We need the floor frame for the two end sections of our switchboard line-up, 400 a year, one design for both ends. A section is 425 wide and 600 deep. Datum: its front left corner at the floor.

- Four sheet-steel posts, 40 wide and 90 deep, are welded on at z 45, one in each corner, in a jig whose 8 mm pins stand 24 in from the sides and 70 from front and rear. A section weighs up to 200 kg.
- M12 floor anchors are set from above.
- Cables rise through a bought membrane flange with a neck of 245 x 300 with corners of R12, its middle at x 212.5, y 330. Its lip snaps under an edge 2 thick.
- At one end of the row a door rod, 20 wide, drops in at x 372, between y 8.5 and 17.5, down to z 23.
- At the other, a 1.5 mm partition has two tongues, 30 wide, at x 413 to 414.5, y 130 and 470, down to z 40.

The room is at 35 °C, with dripping pipes.

One frame has to serve both ends of the row, so it has the slot for the rod and those for the partition, though each section uses only one kind.

It is laser cut and bent from 2 mm DC01, which needs no dedicated tool, and powder coated after welding. The deck lies at z 45, and all four edges are folded down to the floor. The posts' outer walls stand over these rims, so the 200 x 9.81 / 4 = 490 N of each post goes down through them and hardly bends the deck.

The 2 mm deck also suits the cable flange's lip. Its opening is 245 x 300 with corners of R12.

The anchor holes are 14 across, 60 from the sides and 38 from front and rear. That puts their edges 13 mm further in than the 40 mm wide posts. At the usual 50 N·m an M12 anchor pulls with about 50 / (0.2 x 0.012) = 21,000 N, and the deck, with nothing under it and a yield strength of 280 MPa at most, would give way at about 4π x 280 x 2² / 4 = 3500 N. So each anchor hole has a steel tube 25 x 5, 43 long, welded under the deck, which stands on the floor. Its section of 314 mm² takes the pull at 21,000 / 314 = 67 MPa. The rod's slot is 23 x 10, with 1.5 to spare at each side of the rod. The partition's slots are 2 x 30.4. Four holes take the jig's 8 mm pins; they are 8.3 across, as 8 mm would leave the pins no play.

CAD program (CadQuery, mm):

```python
"""Narrow base. The origin is the middle of the frame at the floor, not its front left corner; the front is at -y."""

import cadquery as cq

NARROW = 425
DEPTH = 600
THICK, THIN = 2, 1.5  # sheet; the inside radius of a bend is one thickness
RIM = 45  # height of the frame
POST_STEP = 14
POST_ROW = 70
CORNER_HOLE = 24
PARTITION_TONGUES = (130, 470)
ENTRY = (245, 300)
ENTRY_Y = 30
LOCK_INSET = 53  # middle of the door rod, from the frame's right side
ROD = (20, 3)
ROD_SLOT_Y = 10
ROD_RAMP = (16, 6)
TONGUE = 30


def block(x, y, z):
    """A box centred in x and y that stands on z = 0."""
    return cq.Workplane("XY").box(x, y, z, centered=(True, True, False))


def tray(u, v, height, t):
    """A folded tray, u by v outside, with its floor on top and the flanges' edges at z = 0.
    Corners are relieved, and closed to a gap of 0.3."""
    # floor and bends, which stop short of the corners
    sides = (
        block(u, v - 4 * t, height).edges("|Y and >Z").fillet(2 * t)
        .cut(block(u - 2 * t, v - 4 * t, height - t).edges("|Y and >Z").fillet(t))
    )
    ends = (
        block(u - 4 * t, v, height).edges("|X and >Z").fillet(2 * t)
        .cut(block(u - 4 * t, v - 2 * t, height - t).edges("|X and >Z").fillet(t))
    )
    body = sides.union(ends)

    # flanges, which run on toward the corners below the bends
    side = block(t, v - 2 * (t + 0.2), height - 2 * t)
    end = block(u - 2 * (t + 0.2), t, height - 2 * t)
    for sign in (-1, 1):
        body = body.union(side.translate((sign * (u - t) / 2, 0, 0)))
        body = body.union(end.translate((0, sign * (v - t) / 2, 0)))
    return body


width = NARROW
entry = cq.Sketch().push([(0, ENTRY_Y)]).rect(*ENTRY).reset().vertices().fillet(12)
anchors = (width - 120, DEPTH - 76, 2, 2)
# steel tubes 25 x 5, welded under the anchor holes; they stand on the floor and take the anchors' pull
tubes = cq.Workplane("XY").rarray(*anchors).circle(25 / 2).circle(15 / 2).extrude(RIM - THICK)

result = (
    tray(width, DEPTH, RIM, THICK)
    .union(tubes)
    .copyWorkplane(cq.Workplane("XY", origin=(0, 0, RIM)))
    .placeSketch(entry)
    .cutBlind(-THICK)
    # floor anchors M12
    .rarray(*anchors)
    .hole(14)
    # for the welding jig's pins
    .rarray(width - 2 * CORNER_HOLE, DEPTH - 2 * POST_ROW, 2, 2)
    .hole(8.3)
    # partition tongues
    .pushPoints([(width / 2 - POST_STEP + THICK + THIN / 2, y - DEPTH / 2) for y in PARTITION_TONGUES])
    .rect(THIN + 0.5, TONGUE + 0.4)
    .cutBlind(-THICK)
    # lock rod
    .pushPoints([(width / 2 - LOCK_INSET, ROD_SLOT_Y + (ROD_RAMP[0] - DEPTH) / 2 - (ROD_RAMP[0] - ROD_RAMP[1]) / 2)])
    .rect(ROD[0] + 3, ROD[1] + ROD_RAMP[1] + 1)
    .cutBlind(-THICK)
)
```
